Design the free-running wheel at the far end of a toothed-belt drive. Each machine has three such drives, so we need 900 wheels a year.

The belt is 15 mm wide with a 5 mm pitch and wraps half round the wheel, teeth inward. Its tooth tips lie 2.67 mm inside the pitch line, its back 1.08 mm outside. At the other end it runs on a 20-tooth pulley with a pitch radius of 15.92 mm. The two straight runs must be parallel, because a slide is clamped to one of them.

The wheel turns on an 8 mm fixed axle, on two bought ball bearings, 16 mm outside and 5 mm wide. A spacer holds their inner rings 10 mm apart. Beside the wheel a collar and a clip leave room for 20 mm of width.

The drive pulls the slide toward the wheel with up to 217 N. Both belt runs at the wheel then carry that, so together they pull with up to 434 N; at rest it is 260 N. At full speed the wheel makes 3 turns a second. The belt must not wander off, and this should add little inertia to the drive.

Parallel runs need the same pitch radius at both ends. The belt rides here on its tooth tips, so the running face has a radius of 15.92 − 2.67 = 13.25 mm, made 13.2. The face can be smooth: nothing is driven here, and the wheel needs no cut teeth.

It is turned from 6061-T6 bar, which is light and strong enough for 434 N spread over half a turn. The face is 17 mm wide, 2 mm more than the belt. Flanges 1.5 mm thick and 17 mm in radius reach the level of the belt's back and keep it on. The whole is 20 mm wide, as the axle allows.

The outer rings turn with the wheel, so they must sit tight: each seat is bored 15.99 mm for a 16 mm ring, 5 mm deep. Between the seats a 14 mm bore leaves shoulders 10 mm apart, which match the spacer. Each bearing carries up to 217 N. Over the seats, 5.2 mm of metal remains under the belt.

CAD program (CadQuery, mm):

```python
"""Idler."""

import cadquery as cq

IDLER_W = 20
SEAT_688 = 15.99

IDLER_R = 13.2  # it runs on the tips of the belt's teeth
IDLER_PROFILE = [(0, -IDLER_W / 2), (17, -IDLER_W / 2), (17, 1.5 - IDLER_W / 2), (IDLER_R, 1.5 - IDLER_W / 2), (IDLER_R, IDLER_W / 2 - 1.5), (17, IDLER_W / 2 - 1.5), (17, IDLER_W / 2), (0, IDLER_W / 2)]

wheel = (
    cq.Workplane("XZ")
    .polyline(IDLER_PROFILE)
    .close()
    .revolve(360, (0, 0, 0), (0, 1, 0))
)
wheel = wheel.cut(cq.Workplane("XY").circle(14 / 2).extrude(IDLER_W / 2, both=True))

# seats of two 688 bearings
seat = cq.Workplane("XY", origin=(0, 0, IDLER_W / 2)).circle(SEAT_688 / 2).extrude(-5)
wheel = wheel.cut(seat).cut(seat.mirror("XY"))

result = wheel
```
